Behind this front door of a mains-powered laboratory detector lie the flow cell and its hanging sample tubes, which the user reaches by swinging it open 114°. In mm from the case front (x), middle (y, left positive) and bench (z), it fills an opening 260 wide under a brow at z 150, in front of jambs at x 19 and above a sill just under z 11, and turns about x 11, y −125 on two 4 mm pins, the lower one rising to z 22.6 through a lug and a 0.8 mm washer whose top is at z 13.2, the upper one dropped in from above. The lug's front reaches 7.3 from the axis; a 6 × 3 mm magnet must meet a steel plate at x 19, y 123.4, z 81, where opening takes about 14 N at the free edge, and 1,000 doors are made a year.

A wide, light panel with hinge and magnet seats built in suits moulding, and ABS V0 suits a mains-powered case. The door is a tray 17 mm deep with 2.5 mm walls and 0.6° draft. Three ribs, 1.5 mm thick, stiffen the face across its width. Clear of the hinge side they stop at x 8 to leave the hanging tubes room.

Each pin passes two webs, so it is held at two heights without a thick block of plastic. The lower hole is 3.9 mm and grips its pin. The upper one is 4.1 mm and blind, so that pin drops in, rests on the bottom and lifts out again.

Near the hinge the lower edge is at z 13.2, on the washer. From 9 mm beyond the axis it drops to z 12, which closes the gap to the sill and still swings past the lug.

A hollow boss brings the magnet to the jamb, 0.2 mm proud of the plastic. A 22 mm notch in the free edge lets a finger behind the face.

CAD program (CadQuery, mm):

```python
"""Door."""

import math

import cadquery as cq

SIDES = (-1, 1)


def about(middle, size):
    return middle - size / 2, middle + size / 2


HALF = 130
DRAFT, WALL = 0.6, 2.5
SHUT, ROOT = 3, WALL / 2  # lean of the edges at which a mould's halves shut on each other; radius of inside corners
JAMB = 19
HINGE = (11, -125)
DOOR_D = 17
DOOR_Z = (13.2, 149.3)
HINGE_FITS = (3.9, 4.1)
DOOR_SILL = (HINGE[1] + 9, DOOR_Z[0] - 1.2)
DOOR_RIBS = (47, 81, 115)
HINGE_BOSS = 10
HINGE_WEBS = ((1, 4), (6.5, HINGE_BOSS))
EJECTOR_MARKS, MARK_D = [(-112, z) for z in (23, 55, 73, 89, 107, 139)], 8
FINGER_Z, FINGER_W = 98, 22
CATCH = (123.4, 81)


def drafted(xs, ys, zs, draft=DRAFT):
    """A block that has its size at the first x limit, and narrows by the draft toward the second."""
    start, end = xs
    plane = cq.Plane((start, sum(ys) / 2, sum(zs) / 2), (0, 1, 0), (end - start, 0, 0))
    return cq.Workplane(plane).rect(abs(ys[1] - ys[0]), abs(zs[1] - zs[0])).extrude(abs(end - start), taper=draft)


(z0, z1), w, step = DOOR_Z, HALF - 0.1, DOOR_SILL


def outline(inset, lean):
    """The door's outline at an inset, with each edge moved in by the lean."""
    run, drop = 2 * inset, z0 - step[1]
    shift = lean * (math.hypot(run, drop) - run) / drop  # of the step's two corners, along y
    edge = inset + lean
    return [
        (edge - w, z0 + edge),
        (step[0] + inset + shift, z0 + edge),
        (step[0] + 3 * inset + shift, step[1] + edge),
        (w - edge, step[1] + edge),
        (w - edge, z1 - edge),
        (edge - w, z1 - edge),
    ]


def shell(inset, x):
    """The door's block from its open side down to x."""
    depth = DOOR_D - x
    return (
        cq.Workplane("YZ", origin=(DOOR_D, 0, 0))
        .polyline(outline(inset, 0)).close()
        .workplane(offset=-depth)
        .polyline(outline(inset, depth * math.tan(math.radians(DRAFT)))).close()
        .loft()
    )


part = shell(0, 0).cut(shell(WALL, WALL).edges("not >X").fillet(ROOT))

for z in DOOR_RIBS:
    part = part.union(drafted((WALL, 8), (1 - w, w - 1), about(z, 1.5)))
    part = part.union(drafted((WALL, DOOR_D - 2), (1 - w, 5 - w), about(z, 1.5)))

for z, s in zip(DOOR_Z, SIDES):  # each hinge pin passes two webs
    for web in HINGE_WEBS:
        part = part.union(drafted((WALL, HINGE[0] + 4.5), (1 - w, HINGE[1] + 4.5), [z - s * deep for deep in web]))

# the magnet's boss
boss = drafted((WALL, JAMB - 0.2), (CATCH[0] - 4.6, w - 1), about(CATCH[1], 9.2))
part = part.union(boss.edges("not (<X or >X)").fillet(4))
bore = cq.Solid.makeCone(2.2, 2.4, DOOR_D - WALL, cq.Vector(WALL, *CATCH), cq.Vector(1, 0, 0))
part = part.cut(cq.Workplane(obj=bore))
part = part.cut(cq.Workplane("YZ", origin=(JAMB - 3, *CATCH)).circle(6.1 / 2).extrude(3))

# finger notch in the door's free edge
part = part.cut(drafted((DOOR_D, WALL), (HALF - 4, HALF + 20), about(FINGER_Z, FINGER_W), draft=SHUT))

part = part.cut(
    cq.Workplane("YZ", origin=(WALL, 0, 0)).pushPoints(EJECTOR_MARKS).circle(MARK_D / 2).extrude(-0.2)
)

# pivots
part = part.cut(cq.Workplane("XY", origin=(*HINGE, z0 - 1)).circle(HINGE_FITS[0] / 2).extrude(HINGE_BOSS + 2))
part = part.cut(cq.Workplane("XY", origin=(*HINGE, z1)).circle(HINGE_FITS[1] / 2).extrude(-(HINGE_BOSS - 1.5)))

result = part
```
